- Closes the inner side of a wheel arch on a small indoor vehicle, so that grit from the wheel stays out of the electronics.
- Datum: the floor, straight below the wheel's axle.
- It joins the inner edge of a 3 mm steel arch strip. The strip's outside is an arc of R115 about a point 85 mm up, running 10° below the horizontal on both sides. Straight legs go on down from there, leaning inward by 10°, and bend into feet below 38 mm.
- A reducer nose of Ø90 passes through, its axis 90 mm up. It moves 8 mm up and down and 1.5 mm fore and aft.
- The arch is lowered from above when the reducer is already in place.
- Across the vehicle, the wheel hub turns 3 mm outboard of the strip's edge, and screw heads lie 8 mm inboard of it.
- No load but thrown grit.
- 600 a year.

Nothing pushes on this plate, so 2 mm is enough, and it fits on the inboard side of the strip's edge with 6 mm left to the screw heads. I use S235, because it is welded to a steel strip and coated with it. A flat laser-cut blank needs no further work.

The outline follows the strip's outside, so the seam runs along one edge all round. It ends 40 mm above the floor, just above the bends of the feet.

The opening has to let the reducer move and let the arch drop over it, so it is a slot, open at the bottom. At 96 mm wide it leaves 3 mm a side, of which the nose's fore-and-aft shift takes 1.5. The round top reaches 150 mm. The nose rises to 98 + 45 = 143, which leaves about 7 mm. Above the slot 50 mm of plate remain to tie the two legs together.

The part in CadQuery (millimetres):

```python
"""Arch back. Shuts the wheel arch off from the inside; the reducer rises and falls in its slot.

Drawn lying flat: the origin is on the floor below the axle, and Y is the height above the floor.
"""

import math
import cadquery as cq

ARCH_Z = 85
ARCH_R = 115
LINER_LEAN = 10
BACK_T, BACK_FOOT, BACK_SLOT, BACK_RISE = 2, 40, 96, 12
WHEEL_D = 180
AXLE_Z = WHEEL_D / 2


def tan(angle):
    return math.tan(math.radians(angle))


def polar(r, angle, centre=(0, 0)):
    return (centre[0] + r * math.cos(math.radians(angle)), centre[1] + r * math.sin(math.radians(angle)))


x, z = polar(ARCH_R, -LINER_LEAN, (0, ARCH_Z))
toe = x - (z - BACK_FOOT) * tan(LINER_LEAN)

slot = (
    cq.Workplane("XY")
    .slot2D(2 * (AXLE_Z + BACK_RISE) + BACK_SLOT, BACK_SLOT, 90)
    .extrude(BACK_T)
)

result = (
    cq.Workplane("XY")
    .moveTo(x, z)
    .threePointArc((0, ARCH_Z + ARCH_R), (-x, z))
    .lineTo(-toe, BACK_FOOT)
    .lineTo(toe, BACK_FOOT)
    .close()
    .extrude(BACK_T)
    .cut(slot)
)
```
